Each end of an open toothed belt is clamped under a carriage and drawn tight by this part. Datum: x from the belt's centre, z from the guide shafts' level, y from the clamp's middle.

- Clamp plate below: 80 x 90 mm, rails up to z 29.95 beside a recess 57 mm wide; M5 threads at x ±34, y 0 and ±34, for screws with 9.5 mm button heads.
- Belt: 50 mm wide, back at z 27.45. It must be squeezed by about 0.3 mm.
- Carriage: ceiling at z 36. Ledges at z 29.95 run from x ±62.5 to ±67.4.
- Two carriage lugs, 27 mm inward of the clamp's middle, have M6 threads at x ±54.5, z 28. The gap between the lugs is 82 mm wide.
- Pull: 5,100 N. Adjustment: 5 mm either way, then locked.
- 240 a year.

Height is short: the belt's back and the ceiling are 8.5 mm apart. Steel C45 gives stiff thin sections and strong threads there. The part is milled from bright flat bar and blackened.

A pad 56.8 mm wide fits into the clamp plate's recess and reaches down to z 27.15, so it squeezes the belt by 0.3 mm when the six M5 screws pull down. Their heads sink 3 mm.

An ear on each side, 40 mm long, takes a draw screw at z 28. That is almost level with the belt, so the 5,100 N hardly tilts the part. Each M6 draw screw carries 2,550 N from the belt, or 2,550 / 20.1 = 127 MPa. Beside it, an M6 thread takes a set screw that bears on the lug and locks the setting. Its outer 22 mm are opened up, so the set screw runs in quickly. The set screw's thrust adds to the draw screw's load, so it is tightened to only 2 N·m. That gives about 2 / (0.2 x 0.006) = 1,670 N, and the draw screw then bears at most (2,550 + 1,670) / 20.1 = 210 MPa, a third of the 640 MPa at which an 8.8 screw yields.

Wings 5.5 mm thick slide on the ledges, with 0.55 mm to the ceiling.

The part in FreeCAD (millimetres):

```python
"""Tensioner body. Heights as in the carriage, -y is outward: the pad presses on the belt's back, the ears take the screws, the wings slide in the carriage's guides."""

import math

import FreeCAD as App
import Part
from FreeCAD import Vector

SHAFT_Z = 100
PITCH = 10
TOOTH_H = 2.5
BELT_BACK = 2
PULLEY_D = 87.3
PULLEY_Z = 80
BELT_LIFT = 1.8  # the belt lies this much higher in the carriage than on its pulleys
M5_HOLE = 5.5
M6_HOLE = 6.6
BACK_Z = PULLEY_Z + PULLEY_D / 2 + BELT_BACK + BELT_LIFT - SHAFT_Z
CLAMP_W = 80
CLAMP_T = 9
CLAMP_TEETH = 9
CLAMP_L = CLAMP_TEETH * PITCH
CLAMP_RECESS_W, CLAMP_FLOOR = 57, 2
CLAMP_SCREW_X, CLAMP_SCREW_PITCH, CLAMP_SCREW_RECESS_D, CLAMP_SCREW_RECESS = 34, 34, 10, 3
CLAMP_SCREWS = [(s * CLAMP_SCREW_X, k * CLAMP_SCREW_PITCH) for k in (-1, 0, 1) for s in (1, -1)]
CLAMP_Z = BACK_Z - BELT_BACK - TOOTH_H - CLAMP_FLOOR
WING_Z, WING_X, WING_T, WING_PLAY = CLAMP_Z + CLAMP_T, 67, 5.5, 0.4
TENSIONER_TOP = WING_Z + WING_T
PAD_Z, PAD_W = BACK_Z - 0.3, CLAMP_RECESS_W - 0.2  # the pad squeezes the belt, and the clamp plate's floor springs under it
EAR_X, EAR_L, EAR_Z, EAR_R = 61, 40, 22, 3  # an ear on each side of the belt, with a wing that slides in the carriage
EAR_IN = CLAMP_W / 2 + WING_PLAY
TENSION_X, TENSION_Z = 54.5, 28  # two M6 screws draw each clamp toward the lugs, level with the belt
LOCK_X = 45
LOCK_TAP = 18


def rounded(corners):
    """A face from corners (u, v, radius)."""
    points = [Vector(u, v, 0) for u, v, r in corners]
    arcs = []
    for i, (u, v, r) in enumerate(corners):
        p = points[i]
        a = (points[i - 1] - p).normalize()
        b = (points[(i + 1) % len(points)] - p).normalize()
        half_angle = a.getAngle(b) / 2
        setback = r / math.tan(half_angle)
        middle = p + (a + b).normalize() * (r / math.sin(half_angle) - r)
        arcs.append((p + a * setback, middle, p + b * setback))
    edges = []
    for i, (start, middle, end) in enumerate(arcs):
        edges.append(Part.LineSegment(arcs[i - 1][2], start).toShape())
        edges.append(Part.Arc(start, middle, end).toShape())
    return Part.Face(Part.Wire(edges))


def both_sides(half):
    """The corners of an outline that is symmetric about u = 0, from those of its right half."""
    return half + [(-u, v, r) for u, v, r in reversed(half)]


def tensioner_outline():
    half = [(CLAMP_W / 2, CLAMP_L / 2, 2), (CLAMP_W / 2, EAR_L / 2, EAR_R), (WING_X, EAR_L / 2, 2)]
    return both_sides([(x, -y, r) for x, y, r in half] + half[::-1])


outline = rounded(tensioner_outline())
outline.translate(Vector(0, 0, EAR_Z))
body = outline.extrude(Vector(0, 0, TENSIONER_TOP - EAR_Z))

# under the pad
body = body.cut(Part.makeBox(2 * EAR_IN, CLAMP_L, CLAMP_T, Vector(-EAR_IN, -CLAMP_L / 2, PAD_Z - CLAMP_T)))
for inner, outer in ((PAD_W / 2, EAR_IN), (EAR_X, WING_X + 1)):  # over the clamp plate's rails, under the wings
    for x in (inner, -outer):
        body = body.cut(Part.makeBox(outer - inner, CLAMP_L, CLAMP_T, Vector(x, -CLAMP_L / 2, WING_Z - CLAMP_T)))

for x, y in CLAMP_SCREWS:
    body = body.cut(Part.makeCylinder(M5_HOLE / 2, TENSIONER_TOP - EAR_Z, Vector(x, y, EAR_Z)))
    body = body.cut(Part.makeCylinder(CLAMP_SCREW_RECESS_D / 2, CLAMP_SCREW_RECESS,
                                      Vector(x, y, TENSIONER_TOP - CLAMP_SCREW_RECESS)))

along_y = Vector(0, 1, 0)
for side in (1, -1):
    tension_start = Vector(side * TENSION_X, -CLAMP_L / 2, TENSION_Z)
    lock_start = Vector(side * LOCK_X, -CLAMP_L / 2, TENSION_Z)
    body = body.cut(Part.makeCylinder(M6_HOLE / 2, CLAMP_L, tension_start, along_y))
    body = body.cut(Part.makeCylinder(6 / 2, CLAMP_L, lock_start, along_y))
    body = body.cut(Part.makeCylinder(M6_HOLE / 2, CLAMP_L / 2 + EAR_L / 2 - LOCK_TAP, lock_start, along_y))

result = body.removeSplitter()
Part.show(result)
```
